Each wishbone of a patrol robot's front suspension ends in a fork that holds the wheel's upright. We need the pivot pin for that joint, 240 a year. The fork is aluminium, 60 mm over its ears and 32.5 mm between them, with 12 mm holes. Between the ears sits the upright, 30 mm wide, on two plain bushes of 12 mm bore whose flanges add 1 mm a side. The joint swings ±13.4° whenever the wheel moves, and must never clamp the upright. A kerb knock loads it with 4.3 kN across the pin. The steering's ball joint sweeps past behind the fork, so nothing may stand out more than 18 mm from the rear ear. Mud and salt water reach it, and a mechanic must be able to take it out with ordinary spanners.

The pin must grip the fork tightly yet leave the upright free, so it is made as a shouldered bolt. Its 11.95 mm shank is 59.8 mm long, 0.2 mm less than the fork. The nut draws the ears in by that 0.2 mm and then stops on the shoulder. Of the 0.5 mm of play beside the bushes, 0.3 mm remains however hard the nut is pulled.

Strength comes from bending. With the ears' middles 23.1 mm from the centre and the load spread over 30 mm, the moment is 2,150 × 15.6 = 33.5 N m, or 200 MPa in the shank. C45 bar of this size yields at 305 MPa or more.

It is turned from 17 mm hexagon bar, so the head needs no milling and fits a common spanner. The M8 thread takes a thick washer and a lock nut, and ends 15 mm behind the fork. Zinc plating guards it against salt.

The part in build123d (millimetres):

```python
"""Fork pin."""

from build123d import *

def section(points):
    """A half section (radius, z) to revolve about z."""
    with BuildSketch(Plane.XZ) as sketch:
        Polygon(*points, align=None)
    return sketch.sketch


def hexagon(flats):
    with BuildSketch() as sketch:
        RegularPolygon(flats / 2, 6, major_radius=False)
    return sketch.sketch


PIN = 12
FORK_HALF = 30
size = PIN
grip = 2 * FORK_HALF
flats = 17
thread = 8

r, shoulder, tip, head = (size - 0.05) / 2, 0.2 - grip, -grip - 1.35 * thread - 4.2, 0.55 * size
with BuildPart() as pin:
    revolve(section([(0, 0), (r, 0), (r, shoulder + 0.3), (r - 0.3, shoulder), (thread / 2, shoulder), (thread / 2, tip + 1), (thread / 2 - 0.6, tip), (0, tip)]), Axis.Z)
    extrude(hexagon(flats), head)

result = pin.part
```
